Two of these face each other in one cross bore of a small air gripper, and air let in between them drives them apart. Datum: the middle of the bore, measured outward.

- Bore: 10 H7, hard-anodised aluminium, Ra 0.4, greased. It is unbroken to 8.8 mm; beyond that a slot opens its lower side.
- Outer end: a jaw's R2.5 nose bears on it at 8.0 mm, up to 1.1 mm off the axis. The general tolerances of jaw and body, ISO 2768-m, can bring the nose at rest in to 7.4 mm. Travel is 4.5 mm outward.
- At rest the jaws must reach their own stops before the two pistons touch.
- Air enters at the middle through a 2.5 mm hole, at up to 8 bar, giving 63 N.
- Seal: nitrile lip seal, 10 × 6 × 2.55 mm, whose lip must stay in the unbroken bore.
- It carries a 4 × 3 mm round magnet, read by a switch outside the bore.
- Quantity: 2,000 a year.

A piston running in anodised aluminium, with a magnet inside, should neither gall nor be magnetic. Brass C360 suits both and turns quickly from bar.

The skirt is 9.95 h8, which leaves 0.05 to 0.09 mm of play. The seal's groove has a 6 mm floor and is 2.8 mm wide. It sits near the inner end, so the lip stays in unbroken bore at full travel, and the longer outer land guides the piston under the jaw's nose.

The length is 7.3 mm, held to ±0.03. It is set by the noses at their furthest in, 7.4 mm: there even the longest piston, 7.33 mm, stops 0.07 mm short of the middle, and the jaws reach their stops first. A length of 7.95 mm would suit noses at 8.0 mm, but with the noses in at 7.4 mm the longest piston, 7.98 mm, would be 0.58 mm too long: the pistons would touch first, and the jaws miss their stops. With the nose at 8.0 mm, the inner end rests 0.7 mm from the middle. At full travel it is at 5.2 mm, and the lip, 1.95 mm further out at 7.15 mm, is still in unbroken bore. A raised boss, 6.5 mm across and 0.4 mm high, keeps a gap round it for the incoming air.

The magnet is glued at the bottom of a 4.1 mm pocket, drilled 6.4 mm deep from the inner end. This leaves 0.95 mm of wall under the groove and a 0.9 mm floor behind the flat end.

CAD program (CadQuery, mm):

```python
"""Piston. Origin on its inner end, +z outward; at rest, with the jaw's nose at 8.0 mm, this end is 0.7 mm outward of the middle of the bore."""

import cadquery as cq

LEAD = 0.3  # lead-in at the mouth of the magnet's pocket
PISTON_D, PISTON_L, PISTON_CHAMFER = 9.95, 7.3, 0.3  # short enough that the jaws reach their stops before the pistons touch
BUMPER_D, BUMPER_L = 6.5, 0.4  # keeps room for the air between the pistons
GROOVE_D, GROOVE_FROM, GROOVE_W = 6, 1.7, 2.8  # for a 10 x 6 x 2.55 pneumatic lip seal
POCKET_D, POCKET_DEPTH = 4.1, 6.4

groove = (
    cq.Workplane("XY", origin=(0, 0, GROOVE_FROM))
    .circle(PISTON_D)
    .circle(GROOVE_D / 2)
    .extrude(GROOVE_W)
)

piston = (
    cq.Workplane("XY", origin=(0, 0, BUMPER_L))
    .circle(PISTON_D / 2)
    .extrude(PISTON_L - BUMPER_L)
    .edges("%CIRCLE")
    .chamfer(PISTON_CHAMFER)
    .faces("<Z")
    .workplane()
    .circle(BUMPER_D / 2)
    .extrude(BUMPER_L)
    .cut(groove)
    .faces("<Z")
    .workplane()
    .cskHole(POCKET_D, POCKET_D + 2 * LEAD, 90, POCKET_DEPTH)
)

result = piston
```
